- Closes the front of a small robot and holds its ultrasonic module, whose two cans show as eyes.
- Datum: x 0 at the can tips, running rearward; y 0 in the middle; z 0 at the lower seam.
- Module: cans 16 across, 12 long, at y ±13, z 15.3. Its board, 45 × 20, has its front at x 12 and holes 41 × 16.5 apart. The cans should stand 1 to 3 proud.
- Body: an opening 30.6 high with an upright groove each side. The groove's rear wall is at x 9.4, from y 27.6 to 30.4; its front wall runs at 45° from (6.15, 28.05) to (8.5, 30.4). These places hold at z 0; the groove widens upward by half a degree a side.
- The part enters from above, and a lid then shuts it in.
- Load: a child's finger only, indoors.
- Needed: 3,000 a year.

With a groove on each side and a lid above, the plate needs no screws of its own. It is an ABS moulding, 2.8 thick at its lower edge, with a flat front 47.4 wide. Its sides bend back at 45° and end as tongues in the grooves. It is 30.4 high, so the lid closes with 0.2 to spare and never presses on it.

The front lies about 2 behind the can tips. The eye holes are 16.3 across at the back, a close fit that locates the module. They widen forward by half a degree a side as draft and have a lead-in at the back, so the cans find their way.

Four posts, 4.4 across and about 7 long, reach back to the corners of the module's board. All four have pilots for 2 mm tapping screws. Posts and eye holes run the same way, so the mould opens front to back without a slide.

The model, in FreeCAD:

```python
"""Face plate. The can tips lie at x -38.7 here, so x is 38.7 less than in the brief; y and z are the same."""

import math
import FreeCAD as App
import Part
from FreeCAD import Vector

FIT = 0.2  # below the lid
SNUG = 0.1  # a side, at push fits
LEAD_IN = 0.4  # chamfer on pins and bores
DRAFT, SLIGHT_DRAFT = 1, 0.5  # degrees; the posts take the first, the plate and the bores the slight one
LEAN = math.tan(math.radians(SLIGHT_DRAFT))
BODY_W = 70
BASE_Z = 11
BASE_H = 23.4
MIDDLE_H = 30.6
MIDDLE_Z = BASE_Z + BASE_H
FACE_X, FACE_W = -36.7, 47.4
FACE_T = 2.8
TONGUE_X, TONGUE_Y = -29.5, 29.9  # the bevels run on into grooves of the body
EYE_PITCH = 26
EYE_Z = 49.7
EYE_D = 16
EYE_PROUD = 2
PILOT_D = 1.6
BOSS_D = 4.4
SONAR_HOLES = (41, 16.5)
SONAR_CAN_H = 12
SONAR_X = FACE_X - EYE_PROUD + SONAR_CAN_H


def both_sides(half):
    """A closed outline from its points at +y."""
    return [*half, *[(x, -y) for x, y in reversed(half)]]


def stud(d, height, angle=DRAFT):
    """A round boss or core pin on z = 0, with draft, d across at its top."""
    return Part.makeCone(d / 2 + height * math.tan(math.radians(angle)), d / 2, height)


def pilot(depth):
    """The drafted hole for a tapping screw; its mouth lies on z = 0, with the hole below."""
    return Part.makeCone(PILOT_D / 2 - depth * LEAN, PILOT_D / 2, depth, Vector(0, 0, -depth))


def bore_mouth(d):
    """The lead-in of a bore whose mouth lies on z = 0, with the bore below."""
    return Part.makeCone(d / 2, d / 2 + LEAD_IN, LEAD_IN, Vector(0, 0, -LEAD_IN))


def front_plate(height):
    """The plate's outline from above, drawn up. It widens upward as the body's grooves do; its bevels at 45 degrees end in tongues."""
    wires = []
    for z in (0, height):
        grow = z * LEAN  # outward, on every side
        shift = grow * (math.sqrt(2) - 1)  # of the corners along the straight sides
        outer = [
            (FACE_X - grow, FACE_W / 2 + shift),
            (FACE_X + TONGUE_Y - FACE_W / 2 - shift, TONGUE_Y + grow),
            (TONGUE_X + grow, TONGUE_Y + grow),
        ]
        inner = [
            (TONGUE_X + grow, TONGUE_Y - FACE_T - shift),
            (FACE_X + FACE_T + grow, TONGUE_Y - TONGUE_X + FACE_X - shift),
        ]
        points = [Vector(x, y, z) for x, y in both_sides(outer + inner)]
        wires.append(Part.makePolygon(points + points[:1]))
    return Part.makeLoft(wires, True, True)


def front_slab():
    """The space between base and lid, with draft; true to size at the back of the plate."""
    low, high = FACE_X - 1, TONGUE_X + 1
    low_grow, high_grow = [(x - FACE_X - FACE_T) * LEAN for x in (low, high)]
    top = MIDDLE_H - FIT
    points = [
        Vector(low, -BODY_W / 2, -low_grow),
        Vector(high, -BODY_W / 2, -high_grow),
        Vector(high, -BODY_W / 2, top + high_grow),
        Vector(low, -BODY_W / 2, top + low_grow),
    ]
    return Part.Face(Part.makePolygon(points + points[:1])).extrude(Vector(0, BODY_W, 0))


def facing_back(shape, x, y, z):
    """A copy of the shape with its origin at the point and its z axis along +x."""
    place = App.Placement(Vector(x, y, z), App.Rotation(Vector(0, 1, 0), 90))
    return shape.transformed(place.toMatrix())


seat_z, post = EYE_Z - MIDDLE_Z, SONAR_X - FACE_X - FACE_T / 2
back = SONAR_X - FACE_X - FACE_T - seat_z * LEAN

posts, holes = [], []
for y in (-SONAR_HOLES[0] / 2, SONAR_HOLES[0] / 2):  # posts under the corners of the ultrasonic board
    for z in (seat_z - SONAR_HOLES[1] / 2, seat_z + SONAR_HOLES[1] / 2):
        posts.append(facing_back(stud(BOSS_D, post), SONAR_X - post, y, z))
        holes.append(facing_back(pilot(back), SONAR_X, y, z))

for y in (-EYE_PITCH / 2, EYE_PITCH / 2):
    holes.append(Part.makeCone(
        EYE_D / 2 + SNUG, EYE_D / 2 + SNUG + SONAR_CAN_H * LEAN, SONAR_CAN_H,
        Vector(SONAR_X, y, seat_z), Vector(-1, 0, 0)))
    holes.append(facing_back(bore_mouth(EYE_D + 2 * SNUG), SONAR_X - back + SNUG, y, seat_z))

face = front_plate(MIDDLE_H).common(front_slab())
face = face.multiFuse(posts).removeSplitter()
for hole in holes:
    face = face.cut(hole)

result = face.removeSplitter()
Part.show(result)
```
